A peaked cap is wanted for the rower in a toy boat. Besides looking right, it has to cover a hole: the head is a 26.5 mm ball, cut flat 8 mm above its centre and drilled out from there to save weight.

The cap is glued on with its rim 4 mm above the ball's centre, tipped back 6°. A solar panel's crossbar passes about 34 mm above the ball's centre. The figure rocks with each stroke, about four times a second.

It sits at the stern, so every gram counts. Expect strong sun, splashes and children's fingers. 2,000 a year.

The cap has to find its place on a ball without marks. Its lowest 2 mm inside is therefore shaped to the ball, with 0.05 mm of glue gap all round, and it settles at the right height by itself. The ball sets neither the 6° nor the way the peak points, so a simple rest must hold both while the glue sets. Above that band it is hollow, so the ball's flat top stays clear even with the cap tipped 6°.

It is moulded in ASA, which stands up to sunlight. The crown is 10 mm high with a 1.1 mm top, and narrows from 27 mm at the rim to 25.4 mm. The inside narrows upward too, the fitted band included, so the core pulls straight out and a two-plate mould parted at the rim is enough.

The peak is part of a flat ellipse, 20 mm wide and 1 mm thick. It reaches 23 mm forward of the axis. The crown's top edge is rounded to 1.6 mm, for fingers.

CAD program (CadQuery, mm):

```python
"""Cap. The rim is z = 0; a band inside it is hollowed to the head."""

from math import sqrt
import cadquery as cq

GLUE_PLAY = 0.1  # on the diameter, between the fitted band and the ball
HEAD_D = 26.5
CAP_RIM = 4
CAP_HEIGHT = 10
CAP_WALL = 1.1
CAP_SEAT = 2
CAP_D, CAP_TOP_D, CAP_EDGE_R = 27, 25.4, 1.6
PEAK_REACH, PEAK_LENGTH, PEAK_WIDTH, PEAK_THICK = 23, 32, 20, 1


def ball_radius(height):
    return sqrt((HEAD_D / 2) ** 2 - height**2)


cap = (
    cq.Workplane("XZ")
    .polyline([(0, 0), (CAP_D / 2, 0), (CAP_TOP_D / 2, CAP_HEIGHT), (0, CAP_HEIGHT)])
    .close()
    .revolve(360, (0, 0, 0), (0, 1, 0))
    .edges(">Z")
    .fillet(CAP_EDGE_R)
)

peak = (
    cq.Workplane("XY")
    .center(PEAK_REACH - PEAK_LENGTH / 2, 0)
    .ellipse(PEAK_LENGTH / 2, PEAK_WIDTH / 2)
    .extrude(PEAK_THICK)
)

band = [(ball_radius(CAP_RIM + z) + GLUE_PLAY / 2, z) for z in (0, CAP_SEAT / 2, CAP_SEAT)]
top = (CAP_TOP_D / 2 - CAP_WALL, CAP_HEIGHT - CAP_WALL)
room = (
    cq.Workplane("XZ")
    .moveTo(*band[0])
    .threePointArc(band[1], band[2])
    .lineTo(*top)
    .lineTo(0, top[1])
    .lineTo(0, 0)
    .close()
    .revolve(360, (0, 0, 0), (0, 1, 0))
    .edges(">Z")
    .fillet(CAP_EDGE_R - CAP_WALL)
)

result = cap.union(peak).cut(room)
```
